The front wall of a drone's battery cage also carries the camera's shelf. Origin at the middle of its lower edge, on the cage floor.
- The cage is 212 mm wide and 143 mm high.
- Corner posts: M4 screws at x = ±99.5, heights 32 and 111 mm.
- Camera shelf, in front: M4 screws from the front at x = -32, 0 and 32, height 121 mm. The foot of the shelf, the ends of two 2 mm webs at x = ±49, presses on the panel at 93 mm.
- Two rubber stops for the battery, 20 mm wide, are glued behind at x = ±64, height 121 mm. The pack's face is 10 mm behind the panel.
- Camera and gimbal: about 0.8 kg, 133 mm ahead, at up to 3 g.
- Air must reach the battery.
- 100 a year.

The camera's moment sets the load: 0.8 x 9.81 x 3 x 0.133 = 3.1 N m. It turns about the shelf's foot, 28 mm below the screws, so the three screws together pull with about 112 N. A 2 mm sheet of 5052-H32 takes that, and a laser cuts it without tooling.

The battery leaves no room for a spanner behind, so the shelf's screws go into self-clinching nuts, pressed into 5.4 mm holes. These stand 2 mm proud, well inside the 10 mm gap.

Below them, two fields of sloping slots let air in and save mass. The slots are 9 mm wide, with 8 mm strips between. They end at a height of 85 mm, which leaves a whole band across the top for the shelf's screws, its foot and the rubber stops. The fields also stay clear of the post screws. The shelf's foot sets their upper end, and has 8 mm of whole sheet below it. With slots up to 104 mm, one would lie open at x = ±49 from about 94 to 104 mm, and the foot would catch less than 2 mm of metal below it. If it slipped off, the webs would bear at 104 mm, only 17 mm below the screws, and the pull would rise to 184 N. The shorter fields cost about a quarter of the open area, and leave 54 cm² for the air. Corners are rounded 2 mm.

The part in CadQuery (millimetres):

```python
"""Front panel, drawn lying flat: y runs up the panel, and z forward from its rear face."""

import math
import cadquery as cq

SIDES = (1, -1)
CLEAR = {2.5: 2.9, 3: 3.4, 4: 4.5, 5: 5.5, 6: 6.6}  # clearance holes
CLINCH = {3: (4.2, 6.3, 1.5), 4: (5.4, 7.9, 2), 6: (8.7, 11, 4)}  # self-clinching nuts: shank, body, height
CAGE_X = 106
CAGE_Z = (325, 468)
PANEL_T = 2
FLANK_T = 1.5
POST = 10
POST_FRONT_HOLES = (32, 111)
LOUVRE_W, LOUVRE_PITCH = 9, 24
SHELF_SCREWS = (-32, 0, 32)
SHELF_SCREW_Z = 446

POST_X = CAGE_X - FLANK_T - POST / 2
CAGE_H = CAGE_Z[1] - CAGE_Z[0]


def circles(places, d):
    return cq.Workplane("XY").pushPoints(places).circle(d / 2).extrude(PANEL_T)


def louvres(body, x0, x1, y0, y1, lean):
    """Slots at 45 degrees across a field; lean 1 rises to the right."""
    r, w, h = LOUVRE_W / 2, x1 - x0 - LOUVRE_W, y1 - y0 - LOUVRE_W
    for c in range(round(-h) + LOUVRE_PITCH // 2, round(w), LOUVRE_PITCH):
        a, b = max(c, 0), min(c + h, w)
        if b - a > 4:
            middle = (a + b) / 2
            x = x0 + r + middle if lean > 0 else x1 - r - middle
            slot = (
                cq.Workplane("XY")
                .center(x, y0 + r + middle - c)
                .slot2D((b - a) * math.sqrt(2) + LOUVRE_W, LOUVRE_W, 45 * lean)
                .extrude(PANEL_T)
            )
            body = body.cut(slot)
    return body


panel = (
    cq.Workplane("XY")
    .box(2 * CAGE_X, CAGE_H, PANEL_T, centered=(True, False, False))
    .edges("|Z")
    .fillet(2)
    .cut(circles([(s * POST_X, z) for s in SIDES for z in POST_FRONT_HOLES], CLEAR[4]))
    .cut(circles([(x, SHELF_SCREW_Z - CAGE_Z[0]) for x in SHELF_SCREWS], CLINCH[4][0]))
)
for s in SIDES:
    panel = louvres(panel, *sorted((s * 7, s * (CAGE_X - 16))), 14, 85, -s)  # the shelf's foot presses on whole sheet above them, at 93

result = panel
```
